- Carries one half of a split belt wheel at the end of a robot's swinging track arm, and shields the bearing beside it.
- Datum: the wheel's mid-plane; distances run outward.
- Axle: 11.98 mm, turning, ends at 19.3 mm.
- Bearing hub, standing still: 34 mm across up to 8 mm, then 30 mm across up to 15 mm, with a sealed bearing in its end. A shim, 12 x 16 x 1 mm, lies on the bearing's inner ring, up to 16 mm.
- Wheel half: plastic, bore 35.7 mm from 8 mm outward; its inner lip begins at 19.5 mm.
- A screwed cover clamps the stack from outside.
- Load: 500 N radially. Mud, water.
- 80 a year.

Two jobs meet in one cup: a disc that is clamped on the axle, and a skirt that the wheel sits on. Both are turned in 6061 from one bar, so the wheel runs true to the axle.

The disc is 3.5 mm thick and lies between shim and cover, so the screw clamps metal only and the plastic cannot creep under it. Its outer face is level with the wheel's lip, which the cover then holds.

The skirt is 35.5 mm outside and 31.5 mm inside. It reaches back over the hub with 0.75 mm of air all round and stops 0.5 mm before the hub's collar. Mud has to turn two corners in a narrow gap to reach the bearing's seal. Over its 11 mm the wheel presses with 500 / (35.5 x 11) = 1.3 MPa, which plastic bears.

The model, in FreeCAD:

```python
"""Tip cap. Carries a wheel; its skirt keeps the mud from the bearing's seal"""

import FreeCAD as App
import Part
from FreeCAD import Vector

LUG_WAY = 16
TIP_W = 15
TIP_SINK = 3.5
TIP_HUB_D, TIP_BEARING_S, TIP_CAP_D = 30, 9, 35.5  # the inner faces of the tip's two bearings lie so far from its middle
TIP_CAP_S = LUG_WAY / 2 + TIP_W - TIP_SINK
TIP_END = TIP_BEARING_S + 6
TIP_CAP = [(12.05, TIP_END + 1), (TIP_HUB_D + 1.5, TIP_END + 1), (TIP_HUB_D + 1.5, LUG_WAY / 2 + 0.5), (TIP_CAP_D, LUG_WAY / 2 + 0.5), (TIP_CAP_D, TIP_CAP_S, 0.3), (12.05, TIP_CAP_S)]


def broken(profile):
    """The (radius, height) corners of a turned profile, with its chamfers."""
    corners, out = [Vector(p[0] / 2, p[1], 0) for p in profile], []
    for k, p in enumerate(profile):
        ends = [corners[k] + (corners[(k + j) % len(profile)] - corners[k]).normalize() * p[2] for j in (-1, 1)] if len(p) > 2 else [corners[k]]
        out += [(e.x, e.y) for e in ends]
    return out


def half_section(profile):
    points = [Vector(r, 0, z) for r, z in broken(profile)]
    return Part.Face(Part.makePolygon(points + points[:1]))


cap = half_section(TIP_CAP).revolve(Vector(0, 0, 0), Vector(0, 0, 1), 360)

result = cap
Part.show(result)
```
